- The link between shank and foot of a walking robot. Pitch turns about x and roll about y.
- Datum: where these axes cross; y rearward, z up.
- Rear: the roll reducer's output face at y = 50, a 48 mm spigot, six M5 threads on a 38 mm circle.
- Side: the pitch reducer's output face at x = 4, with the same spigot and circle. A trunnion's 48 mm flange bears at x = −4, with a 12 mm pilot.
- Front: a 10 mm steel pin on the roll axis, from y = −90 to −110. It runs in a bearing in the foot's front plate, whose rear face is at y = −103.
- The shank's cover has a 60 mm wide tongue. Its tip is at y = −40, z = 29 when straight, and swings 45° forward and down round x.
- An ankle cover sits at z = 28 with M3 screws at x = 0, y = 0 and 20.
- Peaks: pitch 105 N m, roll 70 N m, yaw 50 N m, weight 650 N.
- 10 a year, indoors.

At 45° the tongue's tip comes down to about y = −49, z = −8, right where a straight arm to the front pin would run. So the arm dips: its top edge lies at about z = −14 there, then rises to a pad 20 mm square that holds the pin.

The dip is the weak section, 9 mm thick and 20 mm high. If pin and rear bearing, 165 mm apart, carry the whole pitch moment and their share of the weight, the pin takes 105 / 0.165 + 232 = 870 N. At the dip's rear end, 72 mm from the pin's bearing, that gives 6 × 62,600 / (9 × 20²) = 104 MPa. Yaw pushes the pin sideways with 50 / 0.165 = 303 N and adds 6 × 21,800 / (20 × 9²) = 81 MPa. 7075-T6 bears both with ample margin.

The pin is pressed into a 9.96 mm bore, 11 mm deep. The pad ends 3 mm short of the front plate.

Web, rear flange and arm are milled from one block. Recesses 1 mm deep centre both reducers, and a 12 mm hole takes the trunnion's pilot. Anodising leaves these fits masked.

The model, in CadQuery:

```python
"""Ankle cross."""

import math
import cadquery as cq

THREADS = {3: (0.5, 3.4, 5.5), 5: (0.8, 5.5, 8.5)}  # pitch, clearance hole, head
BOSS_FLOOR = 3

# the strain wave unit's length and its output flange
LENGTH, OUT_D, OUT_PCD, OUT_BOLT = 46, 48, 38, 5
RECESS = 1
PLATE = 8
TIGHT = 0.02

FORK, WEB = 50, 4  # the plates of thigh and shank stand so far from the leg's middle; half a cross piece's web
TRUNNION_PILOT = 12
HEEL_BACK = 96
CROSS_R = 28
ANKLE_SHROUD_SCREWS = [(0, 0), (0, 20)]
SHROUD_SCREW_D, SHROUD_SCREW_LENGTH = 3, 8
TOE_PAD = (-100, -84, 10)
TOE_PIN_D = 10
TOE_PIN_Y = 90


def contour(plane, circles):
    """The outline that runs anticlockwise round circles (u, v, r) from a sharp corner; r is negative in a hollow corner, and left off at a sharp one."""
    circles = [(*c, 0)[:3] for c in circles]
    headings = [
        math.atan2(b[1] - a[1], b[0] - a[0]) - math.asin((b[2] - a[2]) / math.dist(a[:2], b[:2]))
        for a, b in zip(circles, circles[1:] + circles[:1])
    ]

    def spot(c, heading):
        return c[0] + c[2] * math.sin(heading), c[1] - c[2] * math.cos(heading)

    outline = plane.moveTo(*circles[0][:2])
    for c, came, goes in zip(circles[1:], headings, headings[1:]):
        outline = outline.lineTo(*spot(c, came))
        if c[2]:
            sweep = (goes - came) % math.tau if c[2] > 0 else -((came - goes) % math.tau)
            outline = outline.threePointArc(spot(c, came + sweep / 2), spot(c, goes))
    return outline.close()


def make_ankle_cross():
    size, back, (nose, neck, half) = CROSS_R, HEEL_BACK - LENGTH + RECESS, TOE_PAD
    side = FORK - LENGTH + RECESS
    arm = [(-34, -7, -6), (-50, -8, -6), (neck, half), (nose, half), (nose, -half - 4), (-52, -24, 10)]  # it dips under the shank's tongue

    web = contour(
        cq.Workplane("YZ", origin=(-WEB, 0, 0)),
        [(back, -size), (back, size), (0, 0, size), *arm],
    ).extrude(WEB + side)
    heel_plate = (
        cq.Workplane("XY")
        .box(2 * size, PLATE, 2 * size)
        .edges("|Y")
        .fillet(21)
        .translate((0, back - PLATE / 2, 0))
    )
    toe = cq.Workplane("XY").box(2 * half, neck - nose, 2 * half).translate((0, (nose + neck) / 2, 0))
    cross = web.union(heel_plate).union(toe)

    # the seats on the outputs of the heel's and the ankle's drives
    clearance = THREADS[OUT_BOLT][1]
    heel = cq.Workplane("XZ", origin=(0, back, 0))
    ankle = cq.Workplane("YZ", origin=(side, 0, 0))
    cross = (
        cross
        .cut(heel.circle(OUT_D / 2).extrude(RECESS))
        .cut(heel.polarArray(OUT_PCD / 2, 0, 360, 6).circle(clearance / 2).extrude(PLATE + 0.5))
        .cut(ankle.circle(OUT_D / 2).extrude(-RECESS))
        .cut(ankle.polarArray(OUT_PCD / 2, 0, 360, 6).circle(clearance / 2).extrude(-(side + WEB + 0.5)))
        .cut(ankle.circle(TRUNNION_PILOT / 2).extrude(-(side + WEB)))
    )

    # the toe pin's hole
    pin = cq.Workplane("XZ", origin=(0, 1 - TOE_PIN_Y, 0))
    cross = cross.cut(pin.circle(TOE_PIN_D / 2 - TIGHT).extrude(1 - TOE_PIN_Y - nose))

    # tapped holes that go 1 past the screws' tips, on a core hole 3 pitches deeper
    pitch, depth = THREADS[SHROUD_SCREW_D][0], SHROUD_SCREW_LENGTH + 1
    shroud = cq.Workplane("XY", origin=(0, 0, size + BOSS_FLOOR)).pushPoints(ANKLE_SHROUD_SCREWS)
    return (
        cross
        .cut(shroud.circle(SHROUD_SCREW_D / 2).extrude(-depth))
        .cut(shroud.circle((SHROUD_SCREW_D - pitch) / 2).extrude(-depth - 3 * pitch))
    )


result = make_ankle_cross()
```
